Two of these beams carry each track frame of a small crawler from the side of its hull. Datum: the hull's outer face and the beam's own axis.

- It starts at the hull, passes through an inner frame plate 35 to 41 mm out, and ends on an outer plate at 153 mm.
- Worst load on one beam, both at 97 mm out: 4.1 kN upwards and 6.7 kN rearwards.
- Room round the axis: 34 mm above and below, 33 mm ahead, 34 mm behind.
- At the front place a 22 mm ram runs fore and aft through the beam's space, 97 mm out and 9 mm below the axis, and must not touch.
- Front and rear beams should be interchangeable.
- It is built into a weldment and lives in mud. 120 are made yearly.

The load bends the beam in two directions at once, 400 N m upwards and 650 N m rearwards, and uneven ground twists it as well. A closed square tube suits all three; an open channel would be weak in twist.

A 60 x 60 mm section leaves 3 mm to the nearest neighbour. With a 4 mm wall its section modulus is about 14.6 cm³, so the two moments add up to roughly 70 MPa at the hull. That is low for S355 and leaves room for the welds.

The tube is sawn to 153 mm. A 25 mm hole is drilled across both walls, 97 mm from the hull's end and 9 mm below the axis, and gives the ram 1.5 mm all round. The load comes in at the two frame plates, about half of it at the outer one, 56 mm beyond the hole. The bending moment at the hole is therefore about 30% of that at the hull, and gives about 30 MPa in the drilled section. Even three times that at the hole's edge is low for S355. All four get the hole, which keeps them one piece. They are powder-coated after welding.

The powder hardly reaches the inside, and mud and water come in by the 25 mm hole. With that hole alone they would stand 4.5 mm deep on the lower wall before they ran out again. Each beam therefore has a 12 mm drain hole in its lower wall, 140 mm from the hull's end. That leaves 7 mm for the weld at the outer plate, and the bending moment there is only about 7% of that at the hull. After coating, and before the ram is fitted, the inside is sprayed with cavity wax through the 25 mm hole; the surplus runs out by the drain hole.

The part in build123d (millimetres):

```python
"""Mount stub. The origin is on the beam's axis at the middle of its length: the hull's outer face is at x = -76.5, and z points up."""

from build123d import *

HULL_HALF = 190
TRACK_X = 287
IDLER_Z = 183
BEAM_HALF = 62
BEAM_T = 6
BEAM_IN = BEAM_HALF - BEAM_T
MOUNT_Z = 192
MOUNT_TUBE = (60, 60, 4)
MOUNT_LONG, MOUNT_HOLE = TRACK_X + BEAM_IN - HULL_HALF, 25  # the adjuster's ram passes through the front tube
MOUNT_DRAIN = (140, 12)  # drain hole in the lower wall: from the hull's end, and diameter; the inside is waxed after coating


def along(x, y, z, way=1):
    """A place whose z lies along +y or -y."""
    return Location(Plane((x, y, z), x_dir=(1, 0, 0), z_dir=(0, way, 0)))


def box_tube(wide, high, wall, long):
    with BuildPart() as tube:
        with BuildSketch(Plane.YZ):
            RectangleRounded(wide, high, 2 * wall)
            RectangleRounded(wide - 2 * wall, high - 2 * wall, wall, mode=Mode.SUBTRACT)
        extrude(amount=long / 2, both=True)
    return tube.part


with BuildPart() as stub:
    add(box_tube(*MOUNT_TUBE, MOUNT_LONG))
    with Locations(along(TRACK_X - HULL_HALF - MOUNT_LONG / 2, 0, IDLER_Z - MOUNT_Z)):
        Hole(MOUNT_HOLE / 2)
    with Locations((MOUNT_DRAIN[0] - MOUNT_LONG / 2, 0, MOUNT_TUBE[2] - MOUNT_TUBE[1] / 2)):
        Hole(MOUNT_DRAIN[1] / 2, MOUNT_TUBE[2])

result = stub.part
```
